Design the finger that pushes the upper boards of a stack into line. It hangs from a swinging bar, a steel box tube 80 mm high, 50 mm wide and 5 mm thick in the wall, which turns about its own centre line. The finger's middle plane lies 9.5 mm from that line, towards the boards. It has to reach at least 140 mm below the line, and a rubber pad 36 mm wide must fit on its front. The drive gives up to 188 N m, and a jammed board can put all of that on the end of one finger. Our laser stops at 12 mm plate; thicker goes to the plasma cutter. Count on 120 a year and a lot of knocks.

A jam at the tip is the worst case. The finger ends 155 mm below the pivot, so the tip force is 188 / 0.155 = 1.2 kN. At the bar's lower face, 115 mm up, that makes 139 N m. S235 plate, 44 x 15, has 1,650 mm3 and sees 84 MPa. A 12 mm plate would hold too, but would bend twice as far, so I accept plasma cutting and drill the hole afterwards.

The finger does not stop at the bar's thin lower wall. It passes through a window and runs 75 mm up to the upper wall, and is welded at both, so the walls take the moment as a pair of forces. The 44 width leaves 4 mm beside the pad. The end tapers to 20, with a 13 mm hole near it.

The model, in CadQuery:

```python
"""Finger.

y points up from the bar's lower face, 40 below the pivot line; z points to the boards from the finger's back.
"""

import cadquery as cq

ALIGNER_H = 80
FINGER_W = 44
FINGER_L = 115
FINGER_T = 15
ALIGNER_WALL = 5

w, top = FINGER_W / 2, ALIGNER_H - ALIGNER_WALL
corners = [(-w, top), (-w, 22 - FINGER_L), (-10, -FINGER_L), (10, -FINGER_L), (w, 22 - FINGER_L), (w, top)]

result = (
    cq.Workplane("XY")
    .polyline(corners)
    .close()
    .extrude(FINGER_T)
    .edges("|Z")
    .fillet(2)
    .faces(">Z")
    .workplane(origin=(0, 18 - FINGER_L, 0))
    .hole(13)
)
```
